The ends of a sideboard's case are open frames, and this piece closes them. Each sideboard has two, which makes 400 a year.

- The frame's posts are 305 mm apart, and its rails 628 mm.
- All four have a groove on their middle line, 10 mm wide and 10 mm deep.
- The frame is glued and doesn't change size. The panel is put in before the last post goes on.
- Rooms are heated and dry in winter, and humid in summer.
- It carries no load beyond knocks and things leaning on it, but both faces can be seen.
- The sideboard is near its limit of mass.
- It should match the frame, which is oiled teak.

A solid panel glued into a frame that can't move will split in its first dry winter. This one therefore floats: it is cut to slide in the grooves and gets no glue.

It is teak, edge-glued from boards, with the grain upright. Nearly all its movement is then across the width, where the posts' grooves can take it. The panel is 322 mm wide, so it stands 8.5 mm into each groove with 1.5 mm to spare on either side. Teak moves about 0.7% across the grain indoors, here 2.3 mm, which the 3 mm of room covers. When it shrinks, over 7 mm still stays in each groove if it keeps to the middle.

Along the grain it hardly moves, so the height is 647.5 mm, only 0.5 mm short of the space between the groove bottoms.

The thickness is 9.8 mm throughout. It fits the groove without a tongue, so the panel needs only planing and sawing, and it stays light.

The part in CadQuery (millimetres):

```python
"""End panel."""

import cadquery as cq

CASE_D = 415
POST_D = 55
FLOOR_Z, LINTEL_Z = 174, 802  # bottom and top of the openings
POST_SPAN = CASE_D - 2 * POST_D
GROOVE = 10
GROOVE_D = 10
FIT = 0.2
END_PLAY = 0.5
SWELL = 1.5


def board(width, thickness, height):
    return cq.Workplane("XY").box(width, thickness, height, centered=(True, True, False))


PANEL_Z = (FLOOR_Z - GROOVE_D, LINTEL_Z + GROOVE_D)
span = POST_SPAN
foot = PANEL_Z[0]

result = board(span + 2 * (GROOVE_D - SWELL), GROOVE - FIT, PANEL_Z[1] - END_PLAY - foot)
```
